A toy quadcopter's front arm is a channel, 10 mm wide and open below. Design the piece that closes it and stands the aircraft on the ground. Put the origin on the arm's hinge axis at the piece's underside, with y along the arm and x to the outer side.

The motor's axis is at (3.5, 97), and the ground 37.3 mm below. The arm offers 1.3 mm pilot holes at (3.5, 28), (3.5, 80) and (3.5, 106.6) for 1.7 x 5 screws. The bosses round the first two end 2.5 mm above the piece's underside; the third boss and the arm's lower edge lie 1.1 mm above it. The arm's wall is 1.1 mm thick, and its outline has a radius of 6.3 mm round the hinge and 9.8 mm round the motor, with a nose out to y = 108.8. At the hinge the piece turns 125° on a 5.6 mm post and is pressed onto a plastic floor with 13 N. That floor has two opposite seats for each end position, 3.37 to 5.53 mm from the axis and 2.06 mm wide, at 117° from x, 0.63 deep with 45° flanks. A rough landing can put 6 N on the foot from any side. The motor wants cooling air. Yearly need: 200,000.

Closing plate, leg and detent can all be one ABS moulding, which saves a joint at the most heavily knocked place. The plate is 1.1 mm thick and follows the arm's outline; two lips inside the arm's walls keep it in line.

The leg is hollow and open at the top, so the core draws out upward. It tapers from 11.2 x 12 mm to a sole of 6.6 x 7 mm, with a wall near 1.2. A side load of 6 N at the sole bends its root with 6 x 37 = 222 N·mm; the section there has about 110 mm³, so the stress is 2 MPa. A pad 0.7 mm thick round the root spreads that into the plate.

Under the eye stand two teeth, 0.6 mm high with 45° flanks, which drop into the floor's seats. The eye's hole is 5.79 mm, with a chamfered mouth. The two inner screws sit in 1.4 mm recesses. Three slots beside the motor let in air.

The model, in CadQuery:

```python
"""Front left leg."""

import math
import cadquery as cq

WALL = 1.1
DRAFT = 1
CLEAR_D = 1.9
SINK_D = 3.6
STAND = 6  # the soles lie so far under the fuselage's origin: 8 under the pack, 7 under the tilting camera
HEAD = 30  # underside of the nose and shoulders
SHELF = 1.3  # floors that the arms lie on
ARM_L = 97
ARM_OFFSET = 3.5
ARM_W = 10
ARM_H = 8
FRONT_ARM_Z = HEAD + SHELF
POST_D = 5.6
EYE_PLAY = 0.15
EYE_R = 6.3
CUP_R = 9.8
CUP_NOSE = 11.8
CUP_BORE = 16
ARM_SCREWS, ARM_SINK, CUP_SCREW_Y = (28, 80), 1.4, ARM_L + 9.6
TOOTH_RS = (3.4, 5.5)
TOOTH_W = 2
TOOTH_H = 0.6
TOOTH_FLANK = 45
TOOTH_WAY = 117
FOOT_Y = ARM_L + 0.5

ARM_IN, ARM_OUT = ARM_OFFSET - ARM_W / 2, ARM_OFFSET + ARM_W / 2
# circles (x, y, radius) that the arm's outline is stretched round, anticlockwise; a negative radius is a hollow
ARM = [
    (0, 0, EYE_R), (ARM_OUT - 10, 9, 10), (ARM_OUT + 6, ARM_L - 12, -6), (ARM_OFFSET, ARM_L, CUP_R), (ARM_OFFSET, ARM_L + CUP_NOSE - 6.8, 6.8),
    (ARM_OFFSET, ARM_L, CUP_R), (ARM_IN - 6, ARM_L - 12, -6), (ARM_IN - 20, 22, -20),
]


def polar(radius, degrees):
    return cq.Vector(radius * math.cos(math.radians(degrees)), radius * math.sin(math.radians(degrees)), 0)


def normals(circles):
    """The outward direction, in degrees, of the tangent that leaves each circle."""
    pairs = zip(circles, circles[1:] + circles[:1])
    return [math.degrees(math.atan2((b - a).y, (b - a).x) - math.acos((r - s) / (b - a).Length)) for (a, r), (b, s) in pairs]


def section(outline, z, grow=0):
    """The outline as a wire at height z, grown all round."""
    circles, edges = [(cq.Vector(x, y, z), r + grow) for x, y, r in outline], []
    ways = normals(circles)
    for k, (centre, radius) in enumerate(circles):
        come, go, (following, its_radius) = ways[k - 1], ways[k], circles[(k + 1) % len(circles)]
        turn = (go - come) % 360 if radius > 0 else -((come - go) % 360)
        edges.append(cq.Edge.makeThreePointArc(*[centre + polar(radius, come + turn * f) for f in (0, 0.5, 1)]))
        edges.append(cq.Edge.makeLine(centre + polar(radius, go), following + polar(its_radius, go)))
    return cq.Wire.assembleEdges(edges)


def foot(height, inset=0):
    """The hollow leg under a motor."""
    top = cq.Sketch().rect(11.2 - 2 * inset, 12 - 2 * inset).vertices().fillet(4.5 - inset).reset()
    sole = cq.Sketch().rect(6.6 - 2 * inset, 7 - 2 * inset).vertices().fillet(2.8 - inset).reset()
    return (
        cq.Workplane("XY")
        .placeSketch(
            sole.moved(cq.Location(cq.Vector(0, 1.7, inset - height))),
            top.moved(cq.Location(cq.Vector(0, 0, 0.01 + 2 * inset))),
        )
        .loft(ruled=True)
        .translate((ARM_OFFSET, FOOT_Y, 0))
    )


height = STAND + FRONT_ARM_Z
cover = cq.Workplane(obj=cq.Solid.makeLoft([section(ARM, 0, -0.25), section(ARM, 0.3), section(ARM, WALL)], True))

# a pad that spreads the leg's load
pad = cq.Workplane("XY", origin=(ARM_OFFSET, ARM_L, WALL)).circle(CUP_BORE / 2 - 0.4).extrude(0.7, taper=10)
cover = cover.union(pad).union(foot(height)).cut(foot(height, WALL))

post_hole = cq.Workplane("XY", origin=(0, 0, -1)).circle((POST_D + EYE_PLAY + 0.04) / 2).extrude(3)
post_chamfer = cq.Workplane("XY").circle((POST_D + EYE_PLAY + 0.7) / 2).extrude(0.4, taper=45)
cover = cover.cut(post_hole).cut(post_chamfer)

# the two teeth under the eye
tooth_r = sum(TOOTH_RS) / 2
teeth = (
    cq.Workplane("XY")
    .transformed(rotate=(0, 0, TOOTH_WAY))
    .pushPoints([(tooth_r, 0), (-tooth_r, 0)])
    .rect(TOOTH_RS[1] - TOOTH_RS[0], TOOTH_W)
    .extrude(-TOOTH_H, taper=TOOTH_FLANK)
)
cover = cover.union(teeth)

cup_screw = cq.Workplane("XY", origin=(ARM_OFFSET, CUP_SCREW_Y, 0)).circle(CLEAR_D / 2).extrude(WALL)
cover = cover.cut(cup_screw)

screws = [(ARM_OFFSET, y) for y in ARM_SCREWS]
bosses = cq.Workplane("XY", origin=(0, 0, 0.5)).pushPoints(screws).circle((SINK_D + 1.9) / 2).extrude(ARM_SINK + WALL - 0.5, taper=DRAFT)
sinks = cq.Workplane("XY").pushPoints(screws).circle(SINK_D / 2).extrude(ARM_SINK, taper=DRAFT)
holes = cq.Workplane("XY").pushPoints(screws).circle(CLEAR_D / 2).extrude(ARM_H)
cover = cover.union(bosses).cut(sinks).cut(holes)

# air for the motor
vents = (
    cq.Workplane("XY", origin=(ARM_OFFSET, ARM_L - 9.7, -1))
    .rarray(2.6, 1, 3, 1)
    .rect(1.3, 3.6)
    .extrude(3)
    .edges("|Z")
    .fillet(0.6)
)
cover = cover.cut(vents)

# lips inside the arm's walls
lips = (
    cq.Workplane("XY", origin=(0, sum(ARM_SCREWS) / 2, WALL))
    .pushPoints([(ARM_IN + WALL + 0.65, 0), (ARM_OUT - WALL - 0.65, 0)])
    .rect(1, ARM_SCREWS[1] - ARM_SCREWS[0] - 12)
    .extrude(1, taper=DRAFT)
)
cover = cover.union(lips)

result = cover
```
